- Where a servo's lead leaves its metal case, this piece protects the insulation and takes the pull.
- Datum: outer face of the case wall, which is 2.2 mm thick.
- Opening: a notch 2.4 mm wide and 4.6 mm high, open at the top until a flat case part closes it.
- Lead: three cores of Ø1.1 mm side by side, stacked along the notch's height.
- Load: 25 N pull on the lead, outward, and repeated bending outside.
- Air: dry, −10 to +60 °C. No sealing against water.
- Yearly need: 15,000.

The notch is open on one side, so the piece can drop in with the lead already through it and needs no stretching over a flange. I mould it in NBR. The neck is 2.7 × 4.9 mm, 0.3 mm over the notch each way. With 0.8 mm of rubber on each side of the lead, the notch squeezes it by 19%, and it grips the cores.

An outer head of 3.6 × 5.4 mm stands 2 mm out, with a rounded end, and keeps the bend off the metal edge. An inner flange, 3.6 mm wide and 0.75 mm thick, hooks behind the wall against the pull.

The lead's slot follows the three cores and runs the full 5 mm, where the lead is bonded: 25 N over about 39 mm² is 0.6 MPa. The thin flange is the weaker link, so the pull needs a test.

CAD program (CadQuery, mm):

```python
"""Grommet. Origin: where the lead crosses the outside of the case; the lead leaves along +y."""

import cadquery as cq

LENGTH = 30
BAY_L = 25.6
WIRE_D = 1.1
GROMMET_W, GROMMET_H, GROMMET_OUT, GROMMET_R = 3.6, 5.4, 2, 0.6
NOTCH_W, NOTCH_H, GROMMET_FLANGE = 2.4, 4.6, 0.8
GROMMET_SQUEEZE = 0.3

wall = (LENGTH - BAY_L) / 2
grommet = (
    cq.Workplane("XZ")
    .rect(GROMMET_W, GROMMET_H)
    .extrude(-GROMMET_OUT)
    .edges("|Y")
    .fillet(GROMMET_R)
    .faces(">Y")
    .edges()
    .fillet(GROMMET_R - 0.1)
)
neck = (
    cq.Workplane("XZ")
    .rect(NOTCH_W + GROMMET_SQUEEZE, NOTCH_H + GROMMET_SQUEEZE)
    .extrude(wall + GROMMET_FLANGE)
)
# inner flange
flange = (
    cq.Workplane("XZ")
    .workplane(offset=wall + 0.05)
    .rect(GROMMET_W, NOTCH_H + GROMMET_SQUEEZE)
    .extrude(GROMMET_FLANGE - 0.05)
)
lead = cq.Workplane("XZ").slot2D(3 * WIRE_D, WIRE_D, 90).extrude(LENGTH, both=True)

result = grommet.union(neck).union(flange).cut(lead)
```
